We need 1.84 million identical track links a year, for a small indoor robot with 46 in each track. One shape must serve both sides, and an owner must be able to replace a single link.

Datum: the pin axis, and the wheels' middle plane at y = 0, outboard positive. Pitch is 8.2 mm with the track pulled. The pin is 1.2 mm across and 42.5 mm long, with a 1.6 mm knurl over 3 mm at its inboard end, which must grip one link while the next one swings.

Drive teeth, 2.2 mm thick, run at y = ±15.5 and reach 2.1 mm past the line between pins. The return wheel's treads cover y = 5.5 to 16 on both sides, 1.54 mm inside that line; between them is a free gap.

Links fold 18 degrees inward round the wheels. The pull is 12 N when jammed. Keep within y = -24 to 32, and 6 mm toward the floor. It must grip carpet.

The hinge runs dry on steel, so the link is acetal, moulded. The mould parts through both pin axes, and side cores from the two edges form the bores.

A bar carries the pin, and four knuckles of the link behind sit in pockets in it. The bores are 1.3 mm in the bar and 1.4 mm in the knuckles, moulded 8.05 mm apart: pulling takes up 0.15 mm of play and gives 8.2 mm. A 1.5 mm seat at the bar's inboard end grips the knurl. At 12 N the knuckles see about 0.5 MPa.

The inner teeth push on the bare bar inboard of the web, the outer ones through a 5 mm window. The web's edges there have 0.4 mm chamfers to lead a tooth in. Two horns stand in the gap between the treads with 0.4 mm on each side, and keep the track on.

A cleat reaches 3.8 mm below the pin axis for grip. Its ends are rounded, and three notches split it into four lands. Ribs stiffen the thin ears.

The part in CadQuery (millimetres):

```python
"""Track link."""

import math

import cadquery as cq

DRAFT, CORE_DRAFT = 1.0, 0.6  # degrees
LEAD_IN = 0.3
PITCH = 8.2  # from pin to pin with the track pulled, as the sprocket has it
KNUCKLE_R = 1.5
CLEAT_H, CLEAT_W = 3.8, 2.4  # from the pin's axis; across the crown
BAR_IN, BAR_OUT = -18.5, 25.0
CLEAT_END_R, CLEAT_RUNOUT = 2.0, 4.5
NOTCH_YS, NOTCH_W, NOTCH_DEPTH = (-11.0, -0.3, 10.3), 1.4, 0.9
WEB_IN, WEB_OUT, WEB_END = -13.7, 23.0, 6.4
WINDOW_IN, WINDOW_OUT = 12.3, 17.3  # takes the outer ring's tooth
TOOTH_LEAD_IN = 0.4  # on the three edges of the web that a tooth passes
EARS = [(WEB_IN, -8.3, -12.5, -9.5), (-4.3, 2.7, -3.3, 1.7), (6.5, 12.0, 7.8, 11.0), (WINDOW_OUT, WEB_OUT, 18.3, 21.5)]  # y from, to at the root; at the knuckle
RIB_W, RIB_H, RIB_TIP_W = 0.8, 2.8, 0.6
CROSS_RIB_X, CROSS_RIB_H = 4.9, 1.8
GUARD_W, GUARD_TIP, GUARD_UNDER, GUARD_TOP = 1.0, 16.0, 2.6, 3.4  # T-shaped finger over the tooth window, clear of the tooth and of the floor
GUARD_STEM_Y, GUARD_STEM_L = 13.2, 1.7
TAB_X, TAB_W, TAB_TIP, TAB_RIB_H = 4.4, 4.0, 26.5, 0.4
HORN_Y, HORN_H, HORN_BASE, HORN_TIP = 4.2, 4.5, (3.8, 1.8), (1.6, 1.2)  # guide horns, length and thickness
HINGE_PLAY, SIDE_PLAY = 0.25, 0.2  # round each knuckle, and at each of its ends
PIN_D = 1.2
PIN_RECESS = 0.5
KNURL_L = 3.0
KNURL_SEAT_D = 1.5
BAR_BORE, EAR_BORE = 1.3, 1.4
BAR_BORE_X, EAR_BORE_X = (BAR_BORE - PIN_D) / 2, PITCH - (EAR_BORE - PIN_D) / 2

POCKET_R = KNUCKLE_R + HINGE_PLAY


def knuckle_pockets():
    """Room over the cleat for the four knuckles of the link behind."""
    spread = 4 * POCKET_R * math.tan(math.radians(DRAFT))
    pockets = cq.Workplane("XY")
    for _, _, y0, y1 in EARS:
        width, length = 2 * POCKET_R, y1 - y0 + 2 * SIDE_PLAY
        pockets.add(
            cq.Workplane("XY", origin=(0, (y0 + y1) / 2, -POCKET_R))
            .rect(width, length)
            .workplane(offset=2 * POCKET_R)
            .rect(width + spread, length + spread)
            .loft()
        )
    return pockets


def knuckle(y0, y1):
    """An ear's eye, chamfered at both ends to find its pocket. Its shank starts inside the ear's drafted rim."""
    shank_x = WEB_END - RIB_W / 2
    eye = (
        cq.Workplane("XZ", origin=(0, y1, 0))
        .moveTo(shank_x, -KNUCKLE_R)
        .lineTo(PITCH, -KNUCKLE_R)
        .threePointArc((PITCH + KNUCKLE_R, 0), (PITCH, KNUCKLE_R))
        .lineTo(shank_x, KNUCKLE_R)
        .close()
        .extrude(y1 - y0)
        .faces("|Y")
        .edges("not |Z")
        .chamfer(LEAD_IN)
    )
    bore = cq.Workplane("XZ", origin=(EAR_BORE_X, y1, 0)).circle(EAR_BORE / 2).extrude(y1 - y0)
    return eye.cut(bore)


def knurl_seat():
    """The stepped mouth of the bar's bore, with its lead-in."""
    seat_r, depth = KNURL_SEAT_D / 2, PIN_RECESS + KNURL_L
    return (
        cq.Workplane("XY", origin=(0, BAR_IN, 0))
        .polyline([(0, 0), (seat_r + LEAD_IN / 2, 0), (seat_r, LEAD_IN), (seat_r, depth), (0, depth)])
        .close()
        .revolve(360, (0, 0), (0, 1))
    )


# hinge bar and cleat
bar_l = BAR_OUT - BAR_IN
bar_end = cq.Workplane("XZ", origin=(0, BAR_OUT, 0))
flank_x = CLEAT_W - KNUCKLE_R  # the flanks run on to twice the cleat's height, and the crown's round cuts them off
link = (
    bar_end.polyline([(-KNUCKLE_R, 0), (-flank_x, -2 * CLEAT_H), (flank_x, -2 * CLEAT_H), (KNUCKLE_R, 0)])
    .close()
    .extrude(bar_l)
    .intersect(cq.Workplane("XZ", origin=(0, BAR_OUT, 0)).circle(CLEAT_H).extrude(bar_l))
    .union(cq.Workplane("XZ", origin=(0, BAR_OUT, 0)).circle(KNUCKLE_R).extrude(bar_l))
)
sole = -CLEAT_H - 0.01
side = (
    cq.Workplane("YZ")
    .moveTo(BAR_OUT, -KNUCKLE_R)
    .lineTo(BAR_OUT, PITCH)
    .lineTo(BAR_IN, PITCH)
    .lineTo(BAR_IN, sole + CLEAT_END_R)
    .tangentArcPoint((BAR_IN + CLEAT_END_R, sole), relative=False)
    .lineTo(BAR_OUT - CLEAT_RUNOUT, sole)
    .tangentArcPoint((BAR_OUT, -KNUCKLE_R), relative=False)
    .close()
    .extrude(PITCH, both=True)
)
link = link.intersect(side)
notch_top = NOTCH_W / 2 - NOTCH_DEPTH / math.tan(math.radians(85))
for y in NOTCH_YS:
    link = link.cut(
        cq.Workplane("YZ", origin=(0, y, sole))
        .polyline([(-NOTCH_W / 2, 0), (NOTCH_W / 2, 0), (notch_top, NOTCH_DEPTH), (-notch_top, NOTCH_DEPTH)])
        .close()
        .extrude(PITCH, both=True)
    )

# web that the idler runs on, with the tooth window and the outboard tab
link = link.union(
    cq.Workplane("YZ")
    .polyline([
        (WEB_IN, 0),
        (WINDOW_IN, 0),
        (WINDOW_IN, KNUCKLE_R - TOOTH_LEAD_IN),
        (WINDOW_IN - TOOTH_LEAD_IN, KNUCKLE_R),
        (WEB_IN + TOOTH_LEAD_IN, KNUCKLE_R),
        (WEB_IN, KNUCKLE_R - TOOTH_LEAD_IN),
    ])
    .close()
    .extrude(WEB_END)
)
link = link.union(
    cq.Workplane("YZ")
    .polyline([
        (WINDOW_OUT, 0),
        (WEB_OUT, 0),
        (WEB_OUT, KNUCKLE_R),
        (WINDOW_OUT + TOOTH_LEAD_IN, KNUCKLE_R),
        (WINDOW_OUT, KNUCKLE_R - TOOTH_LEAD_IN),
    ])
    .close()
    .extrude(WEB_END)
)
link = link.union(
    cq.Workplane("XY", origin=(TAB_X, WEB_OUT, 0))
    .box(TAB_W, TAB_TIP - WEB_OUT, KNUCKLE_R, centered=(True, False, False))
)
link = link.union(
    cq.Workplane("XY", origin=(TAB_X, (WEB_OUT + TAB_TIP) / 2, 0))
    .rarray(TAB_W - RIB_W, 1, 2, 1)
    .rect(RIB_W, TAB_TIP - WEB_OUT)
    .extrude(-TAB_RIB_H)
)

# four rimmed ears, each ending in a knuckle
for root0, root1, y0, y1 in EARS:
    rim = cq.Wire.makePolygon(
        [
            cq.Vector(x, y, 0)
            for x, y in (
                (CLEAT_W / 2, root0),
                (WEB_END, y0),
                (WEB_END, y1),
                (CLEAT_W / 2, root1),
                (CLEAT_W / 2, root1 - RIB_W),
                (WEB_END - RIB_W, y1 - RIB_TIP_W),
                (WEB_END - RIB_W, y0 + RIB_TIP_W),
                (CLEAT_W / 2, root0 + RIB_W),
            )
        ],
        close=True,
    )
    rim_edge = rim.offset2D(-RIB_H * math.tan(math.radians(CORE_DRAFT)), "intersection")[0]
    ear = cq.Solid.makeLoft([rim, rim_edge.moved(cq.Location(cq.Vector(0, 0, -RIB_H)))])
    link = link.union(cq.Workplane(obj=ear))
for _, _, y0, y1 in EARS:
    link = link.union(knuckle(y0, y1))
for left, right in zip(EARS[:2], EARS[1:3]):
    link = link.union(
        cq.Workplane("XY", origin=(CROSS_RIB_X, (left[3] + right[2]) / 2, 0))
        .rect(RIB_W, right[2] - left[3])
        .extrude(-CROSS_RIB_H)
    )

# guard over the tooth window, on a post
guard_y = EARS[2][3]
post = (
    cq.Workplane("XY", origin=(PITCH / 2, guard_y, -GUARD_UNDER))
    .box(GUARD_W, WINDOW_IN - guard_y, GUARD_UNDER, centered=(True, False, False))
)
finger = (
    cq.Workplane("XY", origin=(PITCH / 2, guard_y, -GUARD_TOP))
    .box(GUARD_W, GUARD_TIP - guard_y, GUARD_TOP - GUARD_UNDER, centered=(True, False, False))
)
stem = (
    cq.Workplane("XY", origin=(PITCH / 2, GUARD_STEM_Y, -GUARD_TOP))
    .box(GUARD_STEM_L, GUARD_W, GUARD_TOP - GUARD_UNDER, centered=(False, True, False))
)
link = link.union(finger.union(stem)).union(post)

# guide horns
for y in (HORN_Y, -HORN_Y):
    link = link.union(
        cq.Workplane("XY", origin=(PITCH / 2, y, KNUCKLE_R))
        .rect(*HORN_BASE)
        .workplane(offset=HORN_H)
        .rect(*HORN_TIP)
        .loft(ruled=True)
    )

link = link.cut(knuckle_pockets())
link = link.cut(cq.Workplane("XZ", origin=(BAR_BORE_X, 0, 0)).circle(BAR_BORE / 2).extrude(TAB_TIP, both=True))
link = link.cut(knurl_seat())

result = link
```
